We need the fixed roof skin that surrounds the lid of an indoor delivery robot, five a year. Lengths run from the middle axle, forward negative, and heights from the floor, in mm. The outer surface is an arch of 5200 radius with its top at (200, 583). The skin meets the front panel's seal at −337, the tail at 225 and sloping side panels 175 either side of the middle; those seams are filled flush.

The lid is 298 wide and 3 thick, flush with the roof, and runs from −270 back over the tail. It opens upward by 105° about a pivot at (−298, 544), and must not touch the roof. Ribs at −235, −35 and 165 and two uprights near the front support the skin from below. Along each sloping side panel, eight angles 40 long are glued inside, across the seam, and tie the skin to that panel. It is wiped daily and gets the odd resting hand.

The lid runs out over the tail, so the roof becomes a U: a brow in front and a strip down each side. I cut it flat by laser from 2 mm ABS and bend it hot over a form, the brow first and then the strips. One piece leaves no joint at the lid's front corners.

The opening is 2 mm wider than the lid on each side, which leaves strips about 24 mm wide on the ribs. Over the 200 mm from rib to rib such a strip is too weak to bear a hand by itself, so it relies on the glued angles that tie it to the sloping panel. In front, 2 mm would be too tight. The lid's lower front corner swings on a radius of 31.6 mm about the pivot. A roof edge 2 mm ahead of the lid would lie at about 31.2 mm, nearly touching. I set the edge 4 mm ahead, at about 29.5 mm, so the lid passes with 2 mm to spare.

The model, in FreeCAD:

```python
"""Roof."""

import math
import FreeCAD as App
import Part
from FreeCAD import Vector

SKIN = 2  # sheet of the body's panels
SHELL_HALF = 216  # middle to a side panel
FACET_W = 40  # width of the roof bevels and corner facets, seen from the front
BEVEL_H = 48  # how far a roof bevel runs down
PANEL_HALF = SHELL_HALF - FACET_W
HEM_Z = 230  # lower edge of sides and tail
NOSE_Y, NOSE_Z = -384, 212  # foremost point of the fixed shell: the chin's edge under the black panel
NOSE_LEAN, NOSE_FLAT, NOSE_R = 2.5, 66, 1300  # the front leans back, runs straight, then bows
CROWN_Y, CROWN_Z, ROOF_R = 200, 583, 5200  # top of the roof's arch, and its radius
TAIL_Y, TAIL_LEAN = 292, 10.5  # the tail at the hem, and its forward lean
LID_HALF, LID_GAP = 149, 2
LID_Y = -270
BROW_GAP = 4
FAR = 900  # reach of trimming solids

INNER_R = ROOF_R - SKIN
ROOF_AXIS = Vector(0, CROWN_Y, CROWN_Z - ROOF_R)


def polar(radius, angle):
    """A vector in the YZ plane, its angle counted from +y towards +z."""
    return Vector(0, radius * math.cos(math.radians(angle)), radius * math.sin(math.radians(angle)))


def front_angle():
    """Where the inside of the bowed front meets the inside of the roof, seen from the roof's axis."""
    bow_axis = Vector(0, NOSE_Y, NOSE_Z) + polar(NOSE_R, -NOSE_LEAN) + polar(NOSE_FLAT, 90 - NOSE_LEAN)
    across = bow_axis - ROOF_AXIS
    cosine = (INNER_R**2 + across.Length**2 - (NOSE_R - SKIN)**2) / (2 * INNER_R * across.Length)
    return math.degrees(math.atan2(across.z, across.y) + math.acos(cosine))


def tail_angle():
    """The same for the tail."""
    reach = polar(1, TAIL_LEAN).dot(Vector(0, TAIL_Y, HEM_Z) - ROOF_AXIS) - SKIN
    return TAIL_LEAN + math.degrees(math.acos(reach / INNER_R))


def roof_sector(inner, outer, start, end, half):
    """A piece of the roof's arch between two radii, with radial ends."""
    middle = (start + end) / 2
    base = ROOF_AXIS + Vector(-half, 0, 0)
    a, b, c = [base + polar(outer, angle) for angle in (start, middle, end)]
    d, e, f = [base + polar(inner, angle) for angle in (end, middle, start)]
    wire = Part.Wire([
        Part.Arc(a, b, c).toShape(),
        Part.LineSegment(c, d).toShape(),
        Part.Arc(d, e, f).toShape(),
        Part.LineSegment(f, a).toShape(),
    ])
    return Part.Face(wire).extrude(Vector(2 * half, 0, 0))


def bevel_edge(y):
    """Half the roof's width at y, where its inside meets that of a roof bevel."""
    outward = Vector(BEVEL_H, 0, FACET_W).normalize()
    bevel_r = ROOF_R / outward.z
    run = y - CROWN_Y
    roof_drop = math.sqrt(INNER_R**2 - run**2) - ROOF_R
    bevel_drop = math.sqrt((bevel_r - SKIN)**2 - run**2) - bevel_r
    return PANEL_HALF + (bevel_drop - outward.z * roof_drop) / outward.x


def roof_outline(front, back, steps=12):
    """All that lies between the two roof bevels, as seen from above."""
    ys = [front + (back - front) * i / steps for i in range(steps + 1)]
    right = [Vector(bevel_edge(y), y, 0) for y in ys]
    left = [Vector(-p.x, p.y, 0) for p in reversed(right)]
    right_side, left_side = Part.BSplineCurve(), Part.BSplineCurve()
    right_side.interpolate(right)
    left_side.interpolate(left)
    wire = Part.Wire([
        right_side.toShape(),
        Part.LineSegment(right[-1], left[0]).toShape(),
        left_side.toShape(),
        Part.LineSegment(left[-1], right[0]).toShape(),
    ])
    return Part.Face(wire).extrude(Vector(0, 0, FAR))


front, tail = front_angle(), tail_angle()
brow = math.degrees(math.acos((LID_Y - BROW_GAP - CROWN_Y) / INNER_R))

panel = roof_sector(INNER_R, ROOF_R, tail, front, SHELL_HALF)
panel = panel.common(roof_outline(
    (ROOF_AXIS + polar(INNER_R, front)).y - 10,
    (ROOF_AXIS + polar(INNER_R, tail)).y + 10,
))
lid = roof_sector(INNER_R - 10, ROOF_R + 10, tail - 1, brow, LID_HALF + LID_GAP)
panel = panel.cut(lid)

result = panel
Part.show(result)
```
